Rear wall of a vacuum chamber for drying at 180 °C and 200 Pa. Shelf heaters, pump and gas all connect through it.

Datum: middle of the chamber, seen from behind; x right, z up.
- **Shell:** 500 x 495 mm inside, R40 corners, 5 mm wall. The plate closes its rear edge.
- **Ribs:** two upright ribs, 50 mm wide, stiffen the outside at x = ±85.
- **Heater feedthroughs:** three at x = 0, z = -190.3, -42.3 and 105.7. Each has a 44 mm spigot that must shift 1.5 mm any way with its shelf. Its O-ring groove, 50 to 58 mm in diameter, faces the plate's inside.
- **Nipples:** 18 mm spigot for the pump at x = 150, 11 mm for gas at x = -150, both at z = 206.5.
- **Shelf brackets:** M5 studs inside at x = ±229, z = -205.5, -57.5 and 90.5.
- **Load:** atmosphere, 0.101 MPa, or 25 kN in all.
- **Cleaning:** water and 70% ethanol.
- **Quantity:** 1,000 a year.

Everything here seals or welds to a flat face, so the part stays a flat plate: 304 stainless, 5 mm, laser-cut to 505 x 500 mm. Its edge lies halfway across the shell's 5 mm wall and leaves a 2.5 mm step for the weld.

The feedthrough holes are 47 mm, which gives the 44 mm spigots their 1.5 mm of float. They can't be larger: at full shift the O-ring groove's inner edge just meets the edge of the hole.

These holes also set the stress. The ribs are channels that stand on the plate with both legs, which leaves 120 mm open between them. Across it the plain plate sees 0.101 x 120²/8 over 5²/6, or 44 MPa. The holes take 47 mm out of every 148 mm of height, which raises it to about 64 MPa. The 140 mm between each rib and the shell's side sees 59 MPa by the same sum. Both are about half the yield of 304 at 180 °C, which is some 130 MPa. The first chamber is still to be measured for lasting bulge after a hot run.

The nipple holes, 18.2 and 11.2 mm, fit their spigots closely for welding. The plate is polished, and passivated after welding.

The part in build123d (millimetres):

```python
"""Back plate, seen from behind. The origin is the chamber's middle, on the plate's inside face; x is right, y is up (the brief's z) and z points out of the chamber."""

from build123d import *

W, H = 810, 657
CASTOR_H = 70
ZC = CASTOR_H + H / 2
DOOR_W = 660
XC = (W - DOOR_W) / 2
ROOM_W = 500
ROOM_H = 495
ROOM_R = 40
ROOM_T = 5
SHELF_T = 4
SHELF_Z = [215 + 148 * k for k in range(3)]
HEATER_D = 6
GROOVE = 5.8
HEATER_DROP = SHELF_T + GROOVE - HEATER_D / 2
FEED_SPIGOT = 44
FEED_HOLE = FEED_SPIGOT + 3  # lets the feedthrough follow its shelf
G14 = (13.16, 1.337)
G12 = (20.96, 1.814)
PORT_Z = 605
PUMP_X = XC - 150
PURGE_X = XC + 150
PUMP_PORT, PURGE_PORT = (G12, 11, 14, 60), (G14, 9, 7, 44)  # thread, its length, bore, the valve's length
CUT = Mode.SUBTRACT


def facing(z_dir, x_dir):
    return lambda x=0, y=0, z=0: Plane((x, y, z), x_dir, z_dir).location


up = facing((0, 0, 1), (1, 0, 0))


def plate(w, h, t, r, holes=(), d=0):
    """A flat plate on z = 0, with round corners and like holes."""
    with BuildPart() as part:
        with BuildSketch():
            RectangleRounded(w, h, r)
            if holes:
                with Locations(*holes):
                    Circle(d / 2, mode=CUT)
        extrude(amount=t)
    return part.part


def cut(plane, points, d, depth=20):
    """Holes through one wall, at points of the plane that lies on it."""
    with Locations(*[plane * Pos(*p) for p in points]):
        Cylinder(d / 2, depth, mode=CUT)


with BuildPart() as part:
    add(plate(ROOM_W + ROOM_T, ROOM_H + ROOM_T, ROOM_T, ROOM_R + ROOM_T / 2, [(0, z - HEATER_DROP - ZC) for z in SHELF_Z], FEED_HOLE))
    for x, port in (PUMP_X, PUMP_PORT), (PURGE_X, PURGE_PORT):
        cut(up(XC, -ZC), [(-x, PORT_Z)], port[2] + 4.2)

result = part.part
```
